Two guide sensors per vehicle read a magnetic tape on the floor, so we need 80 of these holders a year. x is across from the sensor's middle, heights are from the floor.

The sensor is 160 mm wide, 30 deep and 25 high, and weighs 180 g. It has two M4 threads in its top at x ±60, and its cable leaves the top at x 25. Its lower face must be 20 to 40 mm above the floor. It must not hang below the vehicle's steel floor plate, which lies from 34 to 40 and has a window 180 x 50 mm for it. M5 threads in the plate wait at x ±113.

The holder must not disturb the magnetic field. Stay below height 98.

Steel beside a magnetic sensor would bend the field it reads, so this is aluminium: 5052, which bends well, 3 mm thick, laser cut and folded into a top hat. The floor plate is steel all the same, and its window leaves only 10 mm round the sensor: how far that bends the field is still to be tried over a tape, with the sensor in its place.

The hat stands on the floor plate across the window, and the sensor hangs from its roof. With an outside height of 24 mm, the roof's underside is at 61. The sensor's face then comes to 36: inside its range, and 2 mm above the underside of the plate, which protects it.

The hat is 196 mm long, so its walls clear the window's ends, and 34 mm deep, 2 mm more than the sensor on each side. Feet of 26 mm take the M5 screws. The roof has two 4.5 mm holes for the sensor and a 14 mm hole for its cable.

The part in CadQuery (millimetres):

```python
"""Tape sensor bracket. Its feet stand on z = 0, the top of the floor plate, 40 above the floor."""

import cadquery as cq

CLEAR = {3: 3.4, 4: 4.5, 5: 5.5, 6: 6.6, 8: 9, 10: 11}  # clearance holes, ISO 273
BRACKET_T = 3
TAPE_SENSOR = (160, 30, 25)
TAPE_SENSOR_HOLES = 120
TAPE_HAT_H, TAPE_HAT_SPAN, TAPE_HAT_FOOT, TAPE_HAT_HOLES = 24, 196, 26, 226


def hat(span, height, foot, t, width):
    """A top hat with its feet on 0; span and height are its outside sizes, the inside radius is t."""
    x = span / 2
    half = (
        cq.Workplane("XZ")
        .moveTo(0, height)
        .lineTo(x - 2 * t, height)
        .tangentArcPoint((x, height - 2 * t), relative=False)
        .lineTo(x, 2 * t)
        .tangentArcPoint((x + t, t), relative=False)
        .lineTo(x + foot, t)
        .lineTo(x + foot, 0)
        .lineTo(x + t, 0)
        .tangentArcPoint((x - t, 2 * t), relative=False)
        .lineTo(x - t, height - 2 * t)
        .tangentArcPoint((x - 2 * t, height - t), relative=False)
        .lineTo(0, height - t)
        .close()
        .extrude(width / 2, both=True)
    )
    return half.mirror("YZ", union=True)


TAPE_LEAD_X = 25

bracket = hat(TAPE_HAT_SPAN, TAPE_HAT_H, TAPE_HAT_FOOT, BRACKET_T, TAPE_SENSOR[1] + 4)
for d, span in ((CLEAR[5], TAPE_HAT_HOLES), (CLEAR[4], TAPE_SENSOR_HOLES)):
    bracket = bracket.faces(">Z").workplane(origin=(0, 0, 0)).rarray(span, 1, 2, 1).hole(d)
bracket = bracket.faces(">Z").workplane(origin=(0, 0, 0)).pushPoints([(TAPE_LEAD_X, 0)]).hole(14)

result = bracket
```
